Design the right side member of a dispensing robot's base, 538 mm long and from 18 to 138 mm above the bench; distances run inward from its outer face and back from its front end. It carries a 10 mm deck (top at 138, edge 15 in, M4 threads 31 in at 69 to 469 in steps of 100, 6 mm dowels at 119 and 419), cross bars with M4 threads 31 in at 10, 30, 508 and 528, resting 26 above the bench, a sliding 2 mm tray (top at 39, edge 18.5 in), and end pieces with M5 screws 19 in at heights 60 and 98. Outside stands a bridge column with M8 holes at 409, 455 and 501, heights 38 and 122, 6 mm dowels at 399 and 511, height 79, and a cable opening at 455, height 79, whose rubber lip measures 47 x 23 mm; it may pass on a 700 N sideways blow 454 mm above the bench, and 300 are needed a year.

Nearly every interface runs the full length, so I extrude the member in 6063-T6 and saw it. One hollow section gives two ledges, the tray's groove, two screw ports and two T-slots.

The T-slots lie at the column's bolt heights, 84 mm apart. About the lower slot the blow makes 700 N x 0.416 m = 291 N m, or 3.5 kN at the upper one, about 1.2 kN for each of its three M8 bolts.

The outer wall is 3 mm, but a rib makes it 6 mm where the column's dowels enter. The deck's rear dowel gets a round 6.02 mm hole. The front one gets a slot 8.02 mm long, so the dowel spacing needn't match exactly. Holes in the lower ledge let screws and driver reach the deck.

The cable slot is 49 x 25 mm. It clears the rubber lip by 1 mm all round and stays 2 mm from the screw ports' walls. The tray's groove is 2.6 mm high, which leaves 0.6 mm for sliding.

The model, in FreeCAD:

```python
"""Right side."""

import math
import FreeCAD as App
import Part
from FreeCAD import Vector

UP = Vector(0, 0, 1)
DOWN = Vector(0, 0, -1)
RIGHT = Vector(1, 0, 0)
BACK = Vector(0, 1, 0)
FRONT = Vector(0, -1, 0)


def pair(half, centre=0):
    return (centre - half, centre + half)


def grid(*values):
    """Every point that the given x, y and z values make."""
    xs, ys, zs = [v if isinstance(v, (tuple, list)) else (v,) for v in values]
    return [Vector(x, y, z) for x in xs for y in ys for z in zs]


PITCH = {3: 0.5, 4: 0.7, 5: 0.8, 8: 1.25}
CLEARANCE = {3: 3.4, 4: 4.5, 5: 5.5, 8: 9}
COUNTERBORE = {3: 6, 4: 8, 5: 10, 8: 15}
LEAD_IN = 0.4
DOWEL_FIT = 0.02  # a dowel's hole is reamed so much over size where it locates
FRAME_DOWEL = (6, 12, 6.5)
DOWEL_FREE = 1  # of two dowels that stand far apart, or on two pieces, one lies in a slot, which frees their spacing by so much each way
DIE_RADIUS = 0.5
BASE_LENGTH = 538
BASE_Z = 18
DECK_Z = 138
DECK_T = 10
TRAY_T = 2
FLOOR_Z, TRAY_Z, LEDGE_Z = 20, 39, DECK_Z - DECK_T  # under the cross bars, on the tray, under the deck
SIDE_BOX, SIDE_RIM, SIDE_SKIRT, SIDE_WALL = 24, 14, 10, 3  # hollow section
LEDGE_REACH, LEDGE_T, LEDGE_SCREW = 38, 6, 31  # ledges for deck and cross bars
RUNNER_DEEP, RUNNER_PLAY, SIDE_RIB = 6.5, 0.6, (12, 6)  # groove that the tray slides in; width and wall round the column's dowels
SLOT_ZS, SLOT_MOUTH, SLOT_LIP, SLOT_WIDE, SLOT_DEEP = (38, 122), 8.2, 2, 16.4, 11  # T-slot of size 8
SIDE_PORT_IN, SIDE_PORT_ZS = 19, (60, 98)
SIDE_MID = sum(SIDE_PORT_ZS) / 2
DECK_SCREW_YS, DECK_DOWEL_YS = (69, 169, 269, 369, 469), (119, 419)
BAR_W = 40
BAR_SCREW = 10
BAR_YS = (BAR_W / 2, BASE_LENGTH - BAR_W / 2)
HARNESS_SLOT = (42, 18)
LINER_LAP = 2.5
COLUMN_Y = 455
COLUMN_DOWELS = pair(56)


def segments(corners, least=0):
    """The lines (start, end) and arcs (start, middle, end) of a closed outline whose corners are (x, y) or (x, y, radius)."""
    points, turns = [Vector(c[0], c[1], 0) for c in corners], []
    for k, corner in enumerate(corners):
        radius, here = corner[2] if len(corner) > 2 else least, points[k]
        before = (points[k - 1] - here).normalize()
        after = (points[(k + 1) % len(points)] - here).normalize()
        half = math.acos(max(-1, min(1, before.dot(after)))) / 2
        if not radius or half > 1.57:
            turns.append((here,))
        else:
            reach, inward = radius / math.tan(half), (before + after).normalize()
            turns.append((here + before * reach, here + inward * (radius / math.sin(half) - radius), here + after * reach))
    found = []
    for turn, following in zip(turns, turns[1:] + turns[:1]):
        found += [turn] * (len(turn) == 3) + [(turn[-1], following[0])] * ((turn[-1] - following[0]).Length > 1e-6)
    return found


def shape(corners, least=0):
    """The face inside such an outline."""
    edges = [(Part.LineSegment if len(points) == 2 else Part.Arc)(*points).toShape() for points in segments(corners, least)]
    return Part.Face(Part.Wire(edges))


def rectangle(xs, ys, radius=0):
    return [(x, y, radius) if radius else (x, y) for x, y in ((xs[0], ys[0]), (xs[1], ys[0]), (xs[1], ys[1]), (xs[0], ys[1]))]


def prism(face, axis, start, end):
    """Extrudes a face along an axis. It is drawn in (y, z) for x, in (x, z) for y and in (x, y) for z."""
    turn, way = {
        "x": (App.Rotation(Vector(1, 1, 1), 120), RIGHT),
        "y": (App.Rotation(Vector(1, 0, 0), 90), BACK),
        "z": (App.Rotation(), UP),
    }[axis]
    placed = face.transformed(App.Placement(way * start, turn).toMatrix())
    return placed.extrude(way * (end - start))


def section(outline, voids, ports, thread, boss, length):
    """An extruded section. Its screw ports (x, z), which open to +x, have the tap's core size."""
    core = thread - PITCH[thread]
    solid = prism(shape(outline, DIE_RADIUS), "y", 0, length)
    solid = solid.cut([prism(shape(void, DIE_RADIUS), "y", 0, length) for void in voids])
    bosses, cores = [], []
    for x, z in ports:
        bosses.append(Part.makeCylinder(boss, length, Vector(x, 0, z), BACK))
        cores.append(Part.makeCylinder(core / 2, length, Vector(x, 0, z), BACK))
        cores.append(Part.makeBox(boss + 0.2, length, 0.6 * core, Vector(x, 0, z - 0.3 * core)))
    return solid.fuse(bosses).removeSplitter().cut(cores).removeSplitter()


def drill(points, way, d, depth):
    """Holes into the face that looks this way."""
    return [Part.makeCylinder(d / 2, depth, p, way * -1) for p in points]


def cone(points, way, d, depth):
    return [Part.makeCone(d / 2, 0, depth, p, way * -1) for p in points]


def dowel_holes(points, way, dowel, through):
    """Reamed to slip over a dowel, through a wall so thick."""
    d = dowel[0] + DOWEL_FIT
    return drill(points, way, d, through) + cone(points, way, d + 2 * LEAD_IN, d / 2 + LEAD_IN)


def dowel_slot(x, y, along, dowel=FRAME_DOWEL):
    """The outline of a slot that fits a dowel across, and leaves it free along x or y."""
    r = (dowel[0] + DOWEL_FIT) / 2
    return rectangle(pair(r + DOWEL_FREE * (along == "x"), x), pair(r + DOWEL_FREE * (along == "y"), y), r)


def t_slot(z):
    """Corners of a T-slot, going down the side's outer face."""
    upper = [(0, SLOT_MOUTH / 2), (-SLOT_LIP, SLOT_MOUTH / 2), (-SLOT_LIP, SLOT_WIDE / 2), (-SLOT_DEEP, SLOT_WIDE / 2)]
    return [(x, z + h) for x, h in upper] + [(x, z - h) for x, h in reversed(upper)]


def side_section():
    floor, roof, inner = FLOOR_Z + LEDGE_T, LEDGE_Z - LEDGE_T, SIDE_WALL - SIDE_BOX
    behind, room = -SLOT_DEEP - SIDE_WALL, SLOT_WIDE / 2 + SIDE_WALL
    low, high = TRAY_Z - TRAY_T, TRAY_Z + RUNNER_PLAY
    runner = rectangle((-SIDE_BOX, RUNNER_DEEP - SIDE_BOX), (low, high))
    # the groove's corners run in along its floor and out along its roof
    rib = rectangle((-SIDE_WALL, -SIDE_RIB[1]), pair(SIDE_RIB[0] / 2, SIDE_MID)[::-1])
    outline = [(0, BASE_Z, 1), (-SIDE_SKIRT, BASE_Z), (-SIDE_SKIRT, FLOOR_Z), (-LEDGE_REACH, FLOOR_Z), (-LEDGE_REACH, floor), (-SIDE_BOX, floor, 2), *runner,
               (-SIDE_BOX, roof, 2), (-LEDGE_REACH, roof), (-LEDGE_REACH, LEDGE_Z), (-SIDE_RIM, LEDGE_Z), (-SIDE_RIM, DECK_Z, 1), (0, DECK_Z, 3),
               *t_slot(SLOT_ZS[1]), *t_slot(SLOT_ZS[0])]
    void = [(-SIDE_WALL, SLOT_ZS[0] + room, 1), (behind, SLOT_ZS[0] + room, 2), (behind, high + SIDE_WALL, 2), (inner, high + SIDE_WALL, 2),
            (inner, roof, 2), (behind, roof, 2), (behind, SLOT_ZS[1] - room, 2), (-SIDE_WALL, SLOT_ZS[1] - room, 1), *rib]
    return section(outline, [void, rectangle((inner, behind), (floor, low - SIDE_WALL), 2)],
                   [(-SIDE_PORT_IN, z) for z in SIDE_PORT_ZS], 5, 4.5, BASE_LENGTH)


BAR_SCREW_YS = [y + k for y in BAR_YS for k in pair(BAR_SCREW)]
LEDGE_SLOT = dowel_slot(-LEDGE_SCREW, DECK_DOWEL_YS[0], "y")


def side_blank():
    holes = drill(grid(-SIDE_PORT_IN, 0, SIDE_PORT_ZS), FRONT, 5, 13)
    holes += drill(grid(-SIDE_PORT_IN, BASE_LENGTH, SIDE_PORT_ZS), BACK, 5, 13)
    holes += drill(grid(-LEDGE_SCREW, DECK_SCREW_YS, LEDGE_Z), UP, CLEARANCE[4], LEDGE_T)
    holes += drill(grid(-LEDGE_SCREW, DECK_SCREW_YS, FLOOR_Z), DOWN, COUNTERBORE[4], LEDGE_T)  # way in for screw and driver
    holes += drill(grid(-LEDGE_SCREW, BAR_SCREW_YS, FLOOR_Z), DOWN, CLEARANCE[4], LEDGE_T)
    holes += dowel_holes(grid(-LEDGE_SCREW, DECK_DOWEL_YS[1], LEDGE_Z), UP, FRAME_DOWEL, LEDGE_T)
    side = side_section().cut(holes)
    side = side.cut(prism(shape(LEDGE_SLOT), "z", LEDGE_Z - LEDGE_T, LEDGE_Z)).removeSplitter()
    middle = Vector(-LEDGE_SCREW, DECK_DOWEL_YS[0], LEDGE_Z)
    rim = [e for e in side.Edges if abs(e.CenterOfMass.z - LEDGE_Z) < 0.01 and (e.CenterOfMass - middle).Length < 5]
    side = side.makeChamfer(LEAD_IN, rim)
    return side.cut(dowel_holes(grid(0, [COLUMN_Y + y for y in COLUMN_DOWELS], SIDE_MID), RIGHT, FRAME_DOWEL, SIDE_RIB[1]))


def harness_slot(y, z, more=0):
    return rectangle(pair(HARNESS_SLOT[0] / 2 + more, y), pair(HARNESS_SLOT[1] / 2 + more, z), 6 + more)


SIDE_SLOT = harness_slot(COLUMN_Y, SIDE_MID, LINER_LAP + 1)


def make_right_side():
    return side_blank().cut(prism(shape(SIDE_SLOT), "x", -SIDE_BOX, 0)).removeSplitter()


result = make_right_side()
Part.show(result)
```
